A shallow steel case for optical fibre, 430 mm wide, needs a lid over its middle that a person can lean on with 100 N. Measured from the case's rear face and underside, the lid fills the top between a flange that ends at 9 mm and a front strip that starts at 160, flush with both at 43.3; it rests at 42.09 on side flanges whose inner edges are 411 mm apart, and M3 screws hold it to the case's sides, which are 426.78 apart, at 30 and 139 mm from the rear and 31 up. Parts inside reach 32 mm up between 20 and 130 mm from the rear and 30 mm elsewhere, and 4,000 lids are needed a year for dry rooms.

The load decides the shape. The flanges leave 1.21 mm for the sheet, and a flat one would sag about 31 mm under 100 N over 411 mm, down onto the parts inside. I fold a 12 mm lip down at the front and rear edges, where it ends at 31.3 mm, above what lies there. The second moment rises from 22 to 1,100 mm⁴, and the sag of the lips from a load at the middle falls to 0.6 mm at 99 MPa. The 150 mm of sheet between them gives about 1.1 mm more under the load, so the sheet sags 1.7 mm in all at the middle and stays 8 mm above the parts inside. The lips come closer: under the load they stay 0.7 mm above the 30 mm that parts may reach there.

The material is DC01, turret punched, folded and powder coated, which needs no dedicated die. The lips stop at 204 mm from the middle, just short of the side flanges, with a relief slot at each end.

Skirts 20 mm deep guide the lid down over the sides with 0.4 mm of room for the coats. Their holes are 4 mm for M3 screws, because they must line up across two bends. The seams are 0.6 mm, and the cut rims are broken 0.3 mm before coating.

The part in CadQuery (millimetres):

```python
"""Cover."""

import cadquery as cq

WIDTH, DEPTH, HEIGHT = 430, 200, 43.3   # with its coats, under the 43.65 of EIA-310
SHEET = 1.21                            # 18 gauge; the inside radius of a bend is one thickness
EDGE_BREAK = 0.3                        # the cut rims are brushed on both sides, in the flat
REAR_FLANGE, FRONT_STRIP, SEAM = 9, 40, 0.6
SKIRT = 20
COVER_LIP = 12
LIP_X = 204
RELIEF_W, RELIEF_L = 1.5, 3.1           # slots at the ends of the lips
COVER_FROM, COVER_TO = REAR_FLANGE + SEAM, DEPTH - FRONT_STRIP - SEAM
WIDE = {3: 4}                           # thread: clearance hole where holes must line up across bends
SKIRT_SCREW_Z = 31
COVER_SCREWS = [(y, SKIRT_SCREW_Z) for y in (30, 139)]

LENGTH = COVER_TO - COVER_FROM
MIDDLE = (COVER_FROM + COVER_TO) / 2


def block(x, y, bottom, top, along, radius):
    """A block in the middle of the cover, its two top edges along an axis rounded."""
    return (
        cq.Workplane("XY", origin=(0, MIDDLE, bottom))
        .box(x, y, top - bottom, centered=(True, True, False))
        .edges(f"|{along} and >Z")
        .fillet(radius)
    )


def hood():
    """The top of the case with both its skirts."""
    bottom = HEIGHT - SKIRT
    inside = block(WIDTH - 2 * SHEET, LENGTH, bottom, HEIGHT - SHEET, "Y", SHEET)
    return block(WIDTH, LENGTH, bottom, HEIGHT, "Y", 2 * SHEET).cut(inside)


def lips():
    """The top of the case with its rear and front lips."""
    bottom = HEIGHT - COVER_LIP
    inside = block(2 * LIP_X, LENGTH - 2 * SHEET, bottom, HEIGHT - SHEET, "X", SHEET)
    return block(2 * LIP_X, LENGTH, bottom, HEIGHT, "X", 2 * SHEET).cut(inside)


def rim_edges(sheet):
    """Where the cut rim of a folded blank, one thickness wide, meets its two sides."""
    rim = sheet.faces("%PLANE").filter(lambda face: face.Area() < SHEET * face.outerWire().Length() / 2)
    return rim.edges().filter(lambda edge: abs(edge.Length() - SHEET) > 0.01)


reliefs = (
    cq.Workplane("XY", origin=(0, 0, HEIGHT))
    .pushPoints([(0, COVER_FROM), (0, COVER_TO)])
    .rect(2 * (LIP_X + RELIEF_W), 2 * RELIEF_L)
    .extrude(-SHEET)
)
screw_holes = (
    cq.Workplane("YZ")
    .pushPoints(COVER_SCREWS)
    .circle(WIDE[3] / 2)
    .extrude(WIDTH / 2, both=True)
)

cover = hood().cut(reliefs).union(lips())
cover = rim_edges(cover).chamfer(EDGE_BREAK)
cover = cover.cut(screw_holes)

result = cover
```
